- Gives a payload frame under a heavy-lift drone one of its four threaded hanging points.
- Sits in a Ø9 hole in the body's floor plate, which is 4 mm thick. Datum: the hole's axis and the plate's upper face.
- Takes an M5 screw from below, up to 10 mm deep.
- The payload pulls down with 150 N over four points; a badly slung load may put all of it on one.
- The nearest rigid neighbour above the plate is a circuit board, whose edge passes 14 mm from the axis. Beside one of the four nuts a thin signal lead slants down to a tape on the plate, 11.7 mm from the axis; pulled straight, it would pass 8 mm from the axis.
- Rain and spray reach the underside. Electronics lie above, so neither water nor a long screw may come through.
- 240 a year.

The pull is downward, so the nut goes in from above and hangs on a flange. The load then presses it against the plate, and no joint has to hold it up.

It is a round part, turned from 6061-T6 bar. The flange is 16 mm across, which leaves 6 mm to the circuit board. The middle of the signal lead is 3.7 mm away at its tape, but pulled straight the lead would touch the flange's side, so it must be laid with a little slack, bowed away from the nut. If one nut carries all 150 N, the ring between 16 and 9 mm (137 mm²) presses on the plate with 1.1 MPa.

The spigot is 8.9 mm across and 4 mm long: flush below, so the payload frame lies flat, and 0.1 mm loose, which leaves room for adhesive. A 0.4 mm chamfer leads it in.

The flange is 10 mm high to house a blind thread. M5 runs 10 mm deep and its drilling 11.5 mm, in a nut 14 mm long, so 2.5 mm of metal closes the top. The point of a common 118° drill goes 1.3 mm deeper and leaves 1.2 mm at the middle, which is still shut.

CAD program (OpenSCAD, mm):

```openscad
// Payload nut.

$fn = 96;

THREAD_D = 5;
PITCH = 0.8;
TAP_DEPTH = 10;
TAP_RUN_OUT = 1.5;
LEAD_IN = 0.4;
PLATE_T = 4;
PAYLOAD_NUT_D = 9;
PAYLOAD_FLANGE = [16, 10];  // diameter, height
eps = 0.01;

// A hole going up from its mouth at z = 0.
module drill(d, depth) {
    translate([0, 0, -eps])
        cylinder(d = d, h = depth + eps);
}

// Blind tapped hole.
module tap() {
    drill(THREAD_D, TAP_DEPTH);
    drill(THREAD_D - PITCH, TAP_DEPTH + TAP_RUN_OUT);
}

// Half section of [radius, z].
module payload_nut_profile() {
    r = PAYLOAD_NUT_D / 2 - 0.05;
    flange_r = PAYLOAD_FLANGE[0] / 2;
    flange_h = PAYLOAD_FLANGE[1];
    polygon([
        [0, -PLATE_T],
        [r - LEAD_IN, -PLATE_T],
        [r, LEAD_IN - PLATE_T],
        [r, 0],
        [flange_r, 0],
        [flange_r, flange_h],
        [0, flange_h]
    ]);
}

difference() {
    rotate_extrude() payload_nut_profile();
    translate([0, 0, -PLATE_T]) tap();  // blind, so that the bay stays shut
}
```
